- Holds a circuit board off the left half of a robot's plastic deck and keeps a motor down in its channel. The motor's top is flush with the deck.
- Datum: drive axle and robot's middle; x rearward, y to the left, in mm.
- Deck: x -7.6 to 66.8, y 0 to 32. The motor channel, x -7.6 to 7.6, runs out to y 38.3.
- Screws of 2.18 pass at (-9, 25), over a round ear of 4.2 radius, and at (54, 27.5).
- Deck pegs, 2 across and 1.4 high: (12, 15) and (48, 15). A taller one at (64.4, 11.5) locates the board and must stay clear.
- Solder tails reach 1.2 below the board: a row at y 24.1 from x -2.4 to 33.2, and switch and charging pins at x 61 to 65, y 6 to 17. The row's first four, from x -2.4 to 5.2, stand over the motor's metal can and are clipped to 0.5.
- Bare motor wires rise at (-4.1, 12.9) and (4.1, 12.9); a battery tab, 3.6 wide, at (64, 22.5). A sensor socket hangs from the board at x -12.8 to -7.7, out to y 15.4.
- 4,000 a year; it must insulate.

Everything here lies in one plane, so a flat plate will do, laser-cut from acrylic sheet. It insulates, and needs no tool. At 1.59 mm thick it leaves 0.4 mm between the 1.2 mm solder tails and the deck, and 1.1 mm between the four clipped ones and the motor can.

The outline follows the deck and runs out over the motor channel, where the plate closes the motor in. A round ear of 4.2 mm radius carries the front screw. Both screw holes are 2.4 mm.

One slot, 2.8 mm wide, clears the long row of solder joints. The front edge is cut back to x 5.5 as far out as y 16.2, which frees both motor wires. The rear edge is cut back to x 59.9 as far as y 26.4 for the switch, charging pins and battery tab.

A 2.25 mm hole locates the plate on the front peg. The rear peg gets a slot 0.8 mm longer, so small errors in the peg spacing don't jam it. Corners are rounded to 0.8 mm.

CAD program (CadQuery, mm):

```python
"""Left spacer. Here y runs to the robot's right, so the part lies at negative y; z is up from the deck."""

import cadquery as cq

MOTOR_Y = 38.3
TAB_X = 3.65
BOX_HALF = 32
BOX_REAR = 66.8
CHANNEL_HALF = 7.6
EAR_R = 4.2
FRONT_SCREW = (-9, -25)
REAR_SCREW = (54, -27.5)
SCREW_HOLE_D = 2.4
PEG_HOLE_D = 2.25
SPACER_PEGS_X, SPACER_PEG_Y = (12, 48), 15
CELLS = 4
CELL_PITCH = 15
CELLS_Y = [(k - (CELLS - 1) / 2) * CELL_PITCH for k in range(CELLS)]
SPACER_T, SPACER_GAP, SPACER_R = 1.59, 0.6, 0.8
PITCH = 2.54
HEADER_Y = 9.5 * PITCH  # Arduino Uno R3: rows 48.26 apart
HEADER_X = -2.4
HEADERS = {  # first pin and count
    "analog": (HEADER_X, -HEADER_Y, 6),
    "power": (HEADER_X + 7 * PITCH, -HEADER_Y, 8),
}
LEAD_X = TAB_X + 0.45
BATTERY_SLOT_L = 4.8
SWITCH_PIN_X = 61.4
SENSOR_COLUMNS = 12


def row(x, y, count):
    """Pins at header pitch, running rearward."""
    return [(x + k * PITCH, y) for k in range(count)]


# open at the front for the motor leads and the sensor socket, and at the rear for the battery tab and the switch's legs
front_x = LEAD_X + 1.4
front_y = -(SENSOR_COLUMNS * PITCH / 2 + 1)
rear_x = SWITCH_PIN_X - 1.5
rear_y = -(CELLS_Y[3] + BATTERY_SLOT_L / 2 + 1.5)

outline = [
    (front_x, -SPACER_GAP / 2),
    (rear_x, -SPACER_GAP / 2),
    (rear_x, rear_y),
    (BOX_REAR, rear_y),
    (BOX_REAR, -BOX_HALF),
    (CHANNEL_HALF, -BOX_HALF),
    (CHANNEL_HALF, -MOTOR_Y),
    (-CHANNEL_HALF, -MOTOR_Y),
    (-CHANNEL_HALF, front_y),
    (front_x, front_y),
]
spacer = cq.Workplane("XY").polyline(outline).close().extrude(SPACER_T).edges("|Z").fillet(SPACER_R)

ear = cq.Workplane("XY").pushPoints([FRONT_SCREW]).circle(EAR_R).extrude(SPACER_T)
spacer = spacer.union(ear)

screw_holes = cq.Workplane("XY").pushPoints([FRONT_SCREW, REAR_SCREW]).circle(SCREW_HOLE_D / 2).extrude(SPACER_T)
spacer = spacer.cut(screw_holes)

# an opening for the solder joints above it
x1, y = row(*HEADERS["power"])[-1]
joints = (
    cq.Workplane("XY")
    .pushPoints([((HEADER_X + x1) / 2, y)])
    .slot2D(x1 - HEADER_X + 2.8, 2.8)
    .extrude(SPACER_T)
)
spacer = spacer.cut(joints)

# a hole and a slot for the deck's pegs
peg_hole = (
    cq.Workplane("XY")
    .pushPoints([(SPACER_PEGS_X[0], -SPACER_PEG_Y)])
    .circle(PEG_HOLE_D / 2)
    .extrude(SPACER_T)
)
peg_slot = (
    cq.Workplane("XY")
    .pushPoints([(SPACER_PEGS_X[1], -SPACER_PEG_Y)])
    .slot2D(0.8 + PEG_HOLE_D, PEG_HOLE_D)
    .extrude(SPACER_T)
)
result = spacer.cut(peg_hole).cut(peg_slot)
```
